- Job: the rear half of a toy robot's head. It carries the electrics and closes round the neck against a front half.
- Datum: heights from the floor, depths behind the seam.
- Neck: hexagon 23 across flats between a shoulder at height 146 and a 29.5 mm flange at 149.
- Ear caps, one at each side: 23 mm necks at height 169.5, with a groove 2.15 wide, 27 from the middle. Two 2 mm lugs in the seam, reaching 12.4 from the ear's centre, must keep them from turning.
- Speaker: 27 mm across, at height 176, front rim 15.5 deep; it must be heard.
- Slide switch: height 156, 17.5 deep, fixing holes 15 apart, knob 5.2 square with 3 mm of travel, worked from outside.
- Circuit board: 30 × 22, its back 6 deep, holes 12 to each side at height 162.
- Front half: four 4.6 mm bosses for 2.3 × 8 screws, 19 to each side at heights 155.5 and 183, their tips 7 in front of the seam.
- Load: a child leans on the head with 110 N, half of it here.
- 200,000 a year, screwed together by hand from behind.

Speaker, switch and board all go in from the open side, so they can be fitted and soldered before the face closes.

The part is injection moulded in ABS, parted at the seam. Its wall is 1.9 mm, but the floor that lies on the neck is 2.6 mm, since it passes 55 N to the shoulder below and fills most of the 3 mm under the flange. Half a hexagon cut in that floor stops the head from turning. Half-round openings at the sides close on the ear caps' grooves, with notches for their lugs.

- A ring seats the speaker behind 19 holes of 1.6 mm.
- The knob's slot is 9 × 5.5 mm: knob, travel and 0.4 mm beyond each end.
- Four 4 mm bosses hold board and switch.
- Four sleeves take the closing screws. They reach 8 mm past the seam over the front half's bosses, and so line up the halves.

The crest and crown ribs stand 0.8 mm proud.

The model, in CadQuery:

```python
"""Helmet back. Y is the height from the floor; Z runs forward from the seam, so depths behind it are negative."""

import math
import cadquery as cq

DRAFT = 1
GAP = 0.15
SCREW_D = 2.3
BOSS_D = 4.6
WELL_D, TUBE_D, SEAT = 4.8, 7.2, 1.5  # the well for a screw's head, the sleeve round it, and its floor
SMALL_PILOT_D, SMALL_PILOT_DEEP, SMALL_BOSS_D = 1.6, 9, 4
HEAD_ROWS = ((144.8, 11, 10.5), (147.5, 21, 20.5), (151, 25.5, 24), (157, 28.5, 26), (166, 29.5, 27), (175, 28.8, 26.6),
             (183, 26.8, 24.8), (189, 23.6, 22), (194, 18.8, 17.6), (198, 11.8, 11), (200, 3, 2.8))
HEAD_FULL, HEAD_WALL, CHIN_Y = 2.8, 1.9, 146
CHIN_WALL = 2.6  # the floor that bears on the neck
CROWN_RIBS = ((12.8, 185.5), (17.9, 188.5), (22.6, 187.4))  # each: x, lower end
CROWN_RIB_WIDTH, CROWN_HIGH = 2.2, 0.8
CREST = ((0, 192.8, 0), (5.4, 192.8, 0.8), (7.4, 197, 3), (7.4, 205, 0), (0, 205, 0))  # one half
EAR_X, EAR_Y = 27, 169.5
EAR_D = 30
EAR_NECK_D = 23
EAR_KEY, EAR_KEY_R = 2, 12.4  # two lugs in the helmet's seam keep each ear cap from turning
HELMET_SCREWS = ((19, 183), (-19, 183), (19, 155.5), (-19, 155.5))
HELMET_JOINT = 7  # boss and sleeve meet so far in front of the seam
SPEAKER_Y, SPEAKER_Z, SPEAKER_D = 176, -15.5, 27
SPEAKER_HOLES = ((0, 1), (4, 6), (8, 12))  # rings: radius, count
SWITCH_Y, SWITCH_Z = 156, -17.5
SWITCH_PITCH = 15
SWITCH_TRAVEL = 3
KNOB = 5.2
KNOB_OVERRUN = 0.4
MAIN_AT = (0, 170, -6)
MAIN_HOLES = ((12, -8), (-12, -8))
NECK_FLATS = 23


def both(half):
    """A whole outline from its right half, which starts and ends on the middle line."""
    return half + tuple((-x, y, r) for x, y, r in half[-2:0:-1])


def oblong(x0, x1, y0, y1, r=0):
    return (x0, y0, r), (x1, y0, r), (x1, y1, r), (x0, y1, r)


def outline(corners, grow, z):
    """The closed wire through corners (x, y, radius) that run anticlockwise, moved outward by grow."""
    points, arcs, edges = [cq.Vector(x, y, z) for x, y, _ in corners], [], []
    for k, (*_, r) in enumerate(corners):
        come = (points[k] - points[k - 1]).normalized()
        go = (points[(k + 1) % len(points)] - points[k]).normalized()
        turn = math.atan2(come.cross(go).z, come.dot(go))
        outward = cq.Vector(come.y + go.y, -come.x - go.x, 0).normalized()
        corner = points[k] + outward * (grow / math.cos(turn / 2))
        r = r and r + grow
        back = r * math.tan(turn / 2)
        arcs.append((r, corner - come * back, corner - outward * (r / math.cos(turn / 2) - r), corner + go * back))
    for (r, start, middle, end), following in zip(arcs, arcs[1:] + arcs[:1]):
        if r:
            edges.append(cq.Edge.makeThreePointArc(start, middle, end))
        edges.append(cq.Edge.makeLine(end, following[1]))
    return cq.Wire.assembleEdges(edges)


def prism(corners, draft, grow=0):
    """An outline carried through the half shell. It narrows on the way by the draft."""
    z0, z1 = 2, -38
    narrow = (z0 - z1) * math.tan(math.radians(draft))
    return cq.Solid.makeLoft([outline(corners, grow, z0), outline(corners, grow - narrow, z1)], True)


def turned(x, y, profile):
    """A body of revolution about an axis along Z, from points (radius, height)."""
    plane = cq.Plane(origin=(x, y, 0), xDir=(0.6, 0.8, 0), normal=(0.8, -0.6, 0))
    return cq.Workplane(plane).polyline(profile).close().revolve(360, (0, 0, 0), (0, 1, 0))


def post(x, y, d, z0, z1, draft=0):
    """A round boss or hole of diameter d at z0, which widens toward z1 by the draft."""
    end = d / 2 + abs(z1 - z0) * math.tan(math.radians(draft))
    return turned(x, y, [(0, z0), (d / 2, z0), (end, z1), (0, z1)])


def bore(x, y, d, z0, z1, lead=0.3, draft=0):
    """A hole from z0 down to z1, with a lead-in at z0."""
    end = d / 2 - (z0 - z1) * math.tan(math.radians(draft))
    return turned(x, y, [(0, z0), (d / 2 + lead, z0), (d / 2, z0 - lead), (end, z1), (0, z1)])


def cross_cylinder(d, x0, x1):
    """A cylinder along X on the axis of the ears."""
    plane = cq.Plane(origin=(x0, EAR_Y, 0), xDir=(0, 0, 1), normal=(1, 0, 0))
    return cq.Workplane(plane).circle(d / 2).extrude(x1 - x0)


def stations(rows, inset):
    """Evenly spaced sections (y, half width, depth) on a smooth curve through the rows, moved square to the surface by inset."""
    steps = [math.hypot(b[0] - a[0], b[1] - a[1]) for a, b in zip(rows, rows[1:])]
    rates = [[(v - u) / h for u, v in zip(a, b)] for a, b, h in zip(rows, rows[1:], steps)]
    slopes = [[(p * k + q * h) / (h + k) for p, q in zip(a, b)] for a, b, h, k in zip(rates, rates[1:], steps, steps[1:])]
    slopes = [[1.5 * p - q / 2 for p, q in zip(rates[0], slopes[0])], *slopes, [1.5 * p - q / 2 for p, q in zip(rates[-1], slopes[-1])]]
    count = len(rows) * 3 // 2
    for i in range(count + 1):
        t, k = sum(steps) * i / count, 0
        while k < len(steps) - 1 and t > steps[k]:
            t, k = t - steps[k], k + 1
        h, t = steps[k], t / steps[k]
        cubics = [(a, p * h, 3 * (b - a) - (2 * p + q) * h, 2 * (a - b) + (p + q) * h)
                  for a, b, p, q in zip(rows[k], rows[k + 1], slopes[k], slopes[k + 1])]
        y, half, depth = (a + t * (b + t * (c + t * d)) for a, b, c, d in cubics)
        dy, dx, dz = (b + t * (2 * c + 3 * t * d) for _, b, c, d in cubics)
        swell = (dx + dz) / 2
        shift = inset * swell / math.hypot(dy, swell)
        wide, deep = ((shift * rate - inset * math.hypot(dy, rate)) / dy for rate in (dx, dz))
        yield y + shift, half + wide, depth + deep


def head_skin(inset, full=HEAD_FULL, lean=0.04):
    """Half of a smooth body along Y, inset from its outer surface. full: 2 is an ellipse, 3 nearly square.
    Its walls lean in from the parting for draft, and it reaches a little past the parting."""
    past, wires = 0.6 + inset / 8, []
    turns = [k * math.pi / 12 for k in range(13)]
    unit = []
    for t in turns:
        size = (abs(math.cos(t)) ** full + abs(math.sin(t)) ** full) ** (1 / full)
        unit.append((math.cos(t) / size, math.sin(t) / size))
    for y, half, depth in stations(HEAD_ROWS, inset):
        high = -(depth + past)
        points = [cq.Vector(half * u * (1 - lean * v), y, high * v + past) for u, v in unit]
        ends = [cq.Vector(-lean * half, 0, way * high) for way in (1, -1)]
        wires.append(cq.Wire.assembleEdges([
            cq.Edge.makeSpline(points, tangents=ends, parameters=turns, scale=False),
            cq.Edge.makeLine(points[-1], points[0]),
        ]))
    curved, flat, *caps = cq.Solid.makeLoft(wires).Faces()
    shell = cq.Shell.makeShell([curved, cq.Face.makeFromWires(flat.outerWire()), *caps])
    return cq.Workplane(obj=cq.Solid.makeSolid(shell).fix())


def helmet_bounds(inset, floor=CHIN_Y):
    """The flats for the ears and the neck."""
    return cq.Workplane(obj=prism(oblong(-EAR_X, EAR_X, floor, 210), 0.6, -inset))


def well(x, y, joint):
    """The room for driver, screw head, shank and the tip of the boss."""
    tip, shank, head = BOSS_D / 2 + 0.1, SCREW_D / 2 + 0.1, WELL_D / 2
    profile = ((0, -1.01), (tip + 0.3, -1.01), (tip, -0.7), (tip, 0), (shank, 0), (shank, SEAT), (head, SEAT), (head + 0.48, SEAT + 40),
               (0, SEAT + 40))
    return turned(x, y, [(r, joint - h) for r, h in profile])


# The outer form, with its crest and crown ribs
half = CROWN_RIB_WIDTH / 2
crown = [both(CREST), *(oblong(s * x - half, s * x + half, y, 205, 1) for x, y in CROWN_RIBS for s in (1, -1))]
ridges = cq.Workplane(obj=cq.Compound.makeCompound([prism(line, DRAFT, 0.3) for line in crown]))
form = (
    head_skin(0)
    .union(head_skin(-CROWN_HIGH).intersect(ridges))
    .union(cross_cylinder(EAR_D, -30, 30))
    .intersect(helmet_bounds(0))
)

# The room inside
room = (
    head_skin(HEAD_WALL)
    .union(cross_cylinder(EAR_D - 2 * HEAD_WALL, -30, 30))
    .intersect(helmet_bounds(HEAD_WALL, CHIN_Y + CHIN_WALL - HEAD_WALL))
)

# Speaker seat, screw bosses and sleeves
posts = [*((x, MAIN_AT[1] + y, MAIN_AT[2]) for x, y in MAIN_HOLES), *((s * SWITCH_PITCH / 2, SWITCH_Y, SWITCH_Z) for s in (1, -1))]
rim = SPEAKER_Z + 2.4
fittings = (
    post(0, SPEAKER_Y, SPEAKER_D + 2.3, rim, -30, DRAFT)
    .cut(bore(0, SPEAKER_Y, SPEAKER_D + 0.3, rim, SPEAKER_Z, draft=1.5))
    .cut(post(0, SPEAKER_Y, SPEAKER_D - 1, SPEAKER_Z, -30, -DRAFT))
)
for x, y, joint in posts:
    # the pilot has its size halfway down the thread
    pilot = bore(x, y, SMALL_PILOT_D + 0.06, joint, joint - SMALL_PILOT_DEEP, draft=0.6)
    fittings = fittings.union(post(x, y, SMALL_BOSS_D, joint, -36, 0.6).cut(pilot))
for x, y in HELMET_SCREWS:
    # the sleeve reaches over the tip of the boss, and so locates the two shells
    fittings = fittings.union(post(x, y, TUBE_D, HELMET_JOINT + 1, -36, 0.6))

# The form is hollowed and cut off at the parting; the sleeves reach past it
beyond = cq.Workplane("XY").box(198, 349, 40, centered=False).translate((-99, -99, 0))
helmet = form.cut(beyond).cut(room.cut(fittings)).union(fittings.intersect(beyond))

# Holes in the seam for the ears with their lugs, and for the neck's hexagon
for s in (1, -1):
    helmet = helmet.cut(cross_cylinder(EAR_NECK_D + 2 * GAP, s * EAR_X - 3, s * EAR_X + 3))
    helmet = helmet.cut(
        cq.Workplane("XY", origin=(s * EAR_X, EAR_Y, 0)).box(5, 2 * (EAR_KEY_R + GAP), EAR_KEY + 2 * GAP)
    )
helmet = helmet.cut(
    cq.Workplane("XZ", origin=(0, CHIN_Y - 2, 0))
    .polygon(6, (NECK_FLATS + 0.2) / math.cos(math.pi / 6))
    .extrude(-(CHIN_WALL + 3))
)

for x, y in HELMET_SCREWS:
    helmet = helmet.cut(well(x, y, HELMET_JOINT))

# Speaker holes and the slot for the switch's knob
for radius, count in SPEAKER_HOLES:
    helmet = helmet.cut(
        cq.Workplane("XY", origin=(0, SPEAKER_Y, -19)).polarArray(radius, 0, 360, count).circle(0.8).extrude(-12)
    )
slot = (KNOB + SWITCH_TRAVEL) / 2 + KNOB_OVERRUN
helmet = helmet.cut(
    cq.Workplane("XY", origin=(0, SWITCH_Y, -19)).rect(2 * slot, KNOB + 2 * GAP).extrude(-12)
)

result = helmet
```
